A bought twin cable clamp has to stand beside a robot's elbow, clear of the casting. Please design what carries it.

Datum: the front of two M6 threads in a flat aluminium wall. u runs rearward along the wall, v up, w out of it. The second thread is at u = 28. The flat extends from about u = -11 to 38 and up to v = 8. A rubber bumper 40 mm across stands at u = 22, v = -30.

The clamp sits on a surface that faces up at v = 31.5, centred at u = 64, w = 25. Its foot is 36 mm along u and 30 mm along w, with one M6 screw in the middle. The cables run along w, 13.5 mm above that surface, and may be pulled with 200 N.

Dusty workshop; 300 a year.

The seat lies square to the wall and beyond its end, so one bent plate does both jobs: a foot on the wall and a flange under the clamp. It is laser-cut from 5 mm S235, bent on a 5 mm inside radius and zinc plated.

The foot is 19.5 mm wide. Its lower edge is at v = -8.5, which clears the bumper by 1.5 mm. The flange is 36 mm wide, like the clamp, and 40 mm deep: 10 for the bend and 30 for the clamp's foot. An M6 thread through the plate takes the clamp's screw, so no nut is needed.

A 200 N pull outward on the rear cable bends the foot beside the rear screw with 200 × 41 = 8,200 Nmm and also twists it. Together that gives about 150 MPa, against 235 MPa at yield.

The part in CadQuery (millimetres):

```python
"""Clamp bracket. Carries the cables' clamp on the elbow; its x is the brief's v + 90, its y is u - 106 and its z is w"""

import cadquery as cq

ELBOW_OFFSET = 130
BLEND = 5
CLEARANCE = {3: 3.4, 4: 4.5, 5: 5.5, 6: 6.6, 8: 9, 10: 11, 12: 13.5, 14: 15.5}
CLAMP_SIZE = (30, 36, 27)
CASE_REAR = -60
CAP_TRUNK_Z = 5
CAP_TRUNK_OVER = 18
ELBOW_CLAMP_X, ELBOW_CLAMP_SEAT = CASE_REAR + CAP_TRUNK_OVER, ELBOW_OFFSET + CAP_TRUNK_Z - CLAMP_SIZE[2] / 2
BRACKET_THICK, BRACKET_FOOT, BRACKET_SCREWS = 5, (-115, 81.5, 101), ((-106, 90), (-78, 90))  # the foot's front, bottom and top
BRACKET_CLAMP_TAP = 6


def square_bend(face, thick, high, half, middle=0):
    """Bends a sheet that lies on z = 0 upward, on a radius of its thickness; the flange's outer face stands at x = face."""
    start = face - 2 * thick - 1
    return (
        cq.Workplane("XZ", origin=(0, middle, 0))
        .moveTo(start, 0)
        .lineTo(face - 2 * thick, 0)
        .tangentArcPoint((face, 2 * thick), relative=False)
        .lineTo(face, high)
        .lineTo(face - thick, high)
        .lineTo(face - thick, 2 * thick)
        .tangentArcPoint((face - 2 * thick, thick), relative=False)
        .lineTo(start, thick)
        .close()
        .extrude(half, both=True)
    )


def clamp_bracket_blank(tab_end, thick):
    (front, low, top), (left, right) = BRACKET_FOOT, (ELBOW_CLAMP_X + way * CLAMP_SIZE[1] / 2 for way in (-1, 1))
    return (
        cq.Workplane("XY")
        .polyline([(low, front), (top, front), (top, left), (tab_end, left), (tab_end, right), (top, right), (low, ELBOW_CLAMP_X)])
        .close()
        .extrude(thick)
        .edges("|Z and (not >X)")
        .fillet(BLEND)
        .pushPoints([(z, x) for x, z in BRACKET_SCREWS])
        .circle(CLEARANCE[6] / 2)
        .cutBlind(thick)
    )


t = BRACKET_THICK
bracket = clamp_bracket_blank(ELBOW_CLAMP_SEAT - 2 * t, t).union(
    square_bend(ELBOW_CLAMP_SEAT, t, 2 * t + CLAMP_SIZE[0], CLAMP_SIZE[1] / 2, ELBOW_CLAMP_X)
)

# Threads stand at their major diameter
clamp_hole = (
    cq.Workplane("YZ", origin=(ELBOW_CLAMP_SEAT, ELBOW_CLAMP_X, 2 * t + CLAMP_SIZE[0] / 2))
    .circle(BRACKET_CLAMP_TAP / 2)
    .extrude(-t)
)

result = bracket.cut(clamp_hole)
```
